Four of these wheels carry the gantry of a flame cutter along steel rails; at 60 machines a year that makes 240. Each bears up to 3 kN at 12 m/min on a flat rail head, 50 mm wide with 2 mm corner chamfers. The wheel turns on a fixed 25 mm axle in two sealed ball bearings, 25 x 52 x 15 mm, whose outer faces lie 60 mm apart between circlips. Separate rollers do the side guidance, and the wheel may wander 1 mm sideways on the rail. It has 80 mm between its supports and 200 mm of height above the rail, among scale and steel dust.

Side rollers steer, so the wheel needs no flange and is a plain turned ring of C45, 140 mm in diameter and 60 mm wide. With 2 mm edge chamfers the flat tread is 56 mm wide, so it still covers the head's 46 mm flat after 1 mm of wander.

The line load is 3,000 / 46 = 65 N/mm, and the contact pressure 0.418 x √(65 x 210,000 / 70) = 185 MPa. That is low, but scale gets rolled in, so the tread is induction-hardened and ground.

The load stands still while the wheel turns, so the outer rings would creep in a loose fit. The seats are ground 0.02 mm under 52 mm for a press fit. Each is 15 mm deep and ends at a 3 mm shoulder, which sets the bearings' outer faces flush with the wheel's, 60 mm apart. The seats have a 0.5 mm lead-in for pressing.

The model, in CadQuery:

```python
"""Wheel."""

import cadquery as cq

PRESS = 0.02
WHEEL_D = 140
WHEEL_W = 60
WHEEL_BEARING = (25, 52, 15)  # 6205


def turned(profile):
    """Revolves (radius, z) about z."""
    return cq.Workplane("XZ").polyline(profile).close().revolve(360, (0, 0, 0), (0, 1, 0))


bore, r, w = (WHEEL_BEARING[1] - PRESS) / 2, WHEEL_D / 2, WHEEL_W / 2
shoulder = w - WHEEL_BEARING[2]
half = [(bore - 3, shoulder), (bore, shoulder), (bore, w - 0.5), (bore + 0.5, w), (r - 2, w), (r, w - 2)]
wheel = turned([*half, *[(x, -z) for x, z in reversed(half)]])

result = wheel
```
